The blade's main board carries 12 V and lies 4 mm above a bare steel floor. Something on that floor must stop a long lead or loose screw from shorting the two.

Positions are in mm from the blade's middle (x) and rear edge (y). The flat floor runs from x -96 to 101 and from y 3.8 to 467. From y 447 on, everything right of x 85 belongs to other parts.

Posts of 4.2 mm stand at x -18 and 24, each at y 157, 277, 309 and 429. More stand at (-58,397), (-58,445), (21,445), (78,445), (-62,293), (68,293), (-88,122), (92,122), (-22,25.5), (26,25.5), (-88,40), (92,26), (-49,24.5), (-70,134.5) and (-9,134.5). A conical boss, 15.5 across its foot, stands at (2,16).

Plastic pin tips under the board come within 0.6 mm of the floor. The air reaches 60 °C. We need 10,000 a year.

The pin tips decide the thickness. A 0.25 mm film leaves 0.35 mm below them, which a moulded tray could hardly do. Flame-retardant polycarbonate insulates, stands 60 °C and lies flat. It comes self-adhesive, so it needs no fasteners through a floor that is already crowded.

The sheet is 192.5 x 461.5 mm and covers nearly the whole floor, with its right front corner cut back to x 83 from y 446. It starts at y 4.5, clear of the rear edge.

Each post gets a 5 mm hole, 0.4 mm clear all round, so that the film drops over all 23 without being forced. The boss gets 16.5 mm, 0.5 mm clear of its foot.

Outline and holes are cut in one stroke of a steel-rule die. That asks for round corners, here 2 mm, and sound webs; the narrowest, beside the posts at x 92, is 2.5 mm.

CAD program (FreeCAD, mm):

```python
"""Insulator."""

import FreeCAD as App
import Part
from FreeCAD import Vector

T = 1
FRONT = 467
STANDOFF_D = 4.2
TAG_X = -58
TAG_STOP = 445
TAG_GUIDE = 397
BOARD_Z = 5
FILM_T = 0.25
MID = 3
CPUS = [(MID, 369), (MID, 217)]
PLUG_X = 2
GUIDE_SCREW = (PLUG_X, 16)
BAFFLE_Y = 293
BANK = 65
BOSS_D = 7.5
CPU_SCREW_GRID = (42, 120)
KNOB = (-49, 24.5)
STUDS = [(-70, 134.5), (-9, 134.5)]


def spread(centres, offsets):
    return [(x + u, y + v) for x, y in centres for u, v in offsets]


def grid(centres, pattern):
    return spread(centres, [(u * pattern[0] / 2, v * pattern[1] / 2) for u in (-1, 1) for v in (-1, 1)])


def pair(x, y, span):
    return [(x - span / 2, y), (x + span / 2, y)]


BOARD_SCREWS = [*[(x, TAG_STOP) for x in (TAG_X, 21, 78)], *pair(MID, BAFFLE_Y, 2 * BANK), *grid(CPUS, CPU_SCREW_GRID), *pair(PLUG_X, 122, 180), *pair(PLUG_X, 25.5, 48),
                (-88, 40), (92, 26)]
STANDOFFS = [*BOARD_SCREWS, KNOB, *STUDS]


def drill(x, y, d):
    return Part.makeCylinder(d / 2, FILM_T + 2, Vector(x, y, -1))


outline = [(-95.5, 4.5), (97, 4.5), (97, 446), (83, 446), (83, FRONT - 1), (-95.5, FRONT - 1)]
wire = Part.makePolygon([Vector(x, y, 0) for x, y in [*outline, outline[0]]])
film = Part.Face(wire).extrude(Vector(0, 0, FILM_T))
film = film.makeFillet(2, [e for e in film.Edges if e.BoundBox.ZLength > FILM_T / 2])

holes = [drill(x, y, STANDOFF_D + 2 * 0.4) for x, y in [*STANDOFFS, (TAG_X, TAG_GUIDE)]]
holes.append(drill(*GUIDE_SCREW, BOSS_D + 2 * (BOARD_Z - T + 0.5)))
film = film.cut(holes)

result = film
Part.show(result)
```
